- Hinge pin for the outer joints of a robotic hand's digits: five a hand, 250 a year.
- It passes through two plastic cheeks with 1.8 mm bores, and between them through a 7 mm tongue that swings up to 90° on a 2 mm bore.
- Across the cheeks the digits measure 15.8, 16.6 or 17.4 mm. One pin should fit all of them.
- The cheeks' eyes are small and must not be under constant hoop stress.
- The digit's line loads the pin with up to 44 N, shared by both cheeks.
- It must not work its way out or stand proud of the cheeks, and must be removable with a drill.

A press fit would keep the small eyes under constant stress, so the pin slides in and is held by heads instead. Standard 1.75 mm nylon filament has the right size for a 1.8 mm bore. It is cheap and runs well on plastic without oil.

In double shear the load gives 44 / (2 × 2.4 mm²) = 9 MPa, which nylon bears easily.

A hot tip melts each end into a countersink, to a 2.6 mm head with a 45° underside. The finished pin is 15.4 mm long. That leaves 0.2 mm below each face of the narrowest digit, and more in the others. The two heads use up about 1 mm of filament, so the blank is cut to 16.4 mm. Drilling off one head frees the pin.

CAD program (CadQuery, mm):

```python
"""Joint pin. As staked. It goes in as a plain length of filament."""

import cadquery as cq

THIN_PIN = 1.75
JOINT_PIN_LENGTH = 15.4
PIN_HEAD_D, PIN_HEAD_LAND = 2.6, 0.2  # both ends of a joint pin are melted into countersinks, below the cheeks' faces


def headed_pin(length):
    """A thin pin along Z with a countersunk head at each end. Drawn longer than the joint pin, it cuts the seats of the heads."""
    shank, head, rim = THIN_PIN / 2, PIN_HEAD_D / 2, JOINT_PIN_LENGTH / 2 - PIN_HEAD_LAND
    half = [(shank, rim - head + shank), (head, rim), (head, length / 2), (0, length / 2)]
    return (
        cq.Workplane("XZ")
        .polyline([(r, -z) for r, z in half[::-1]] + half)
        .close()
        .revolve(360, (0, 0), (0, 1))
    )


result = headed_pin(JOINT_PIN_LENGTH)
```
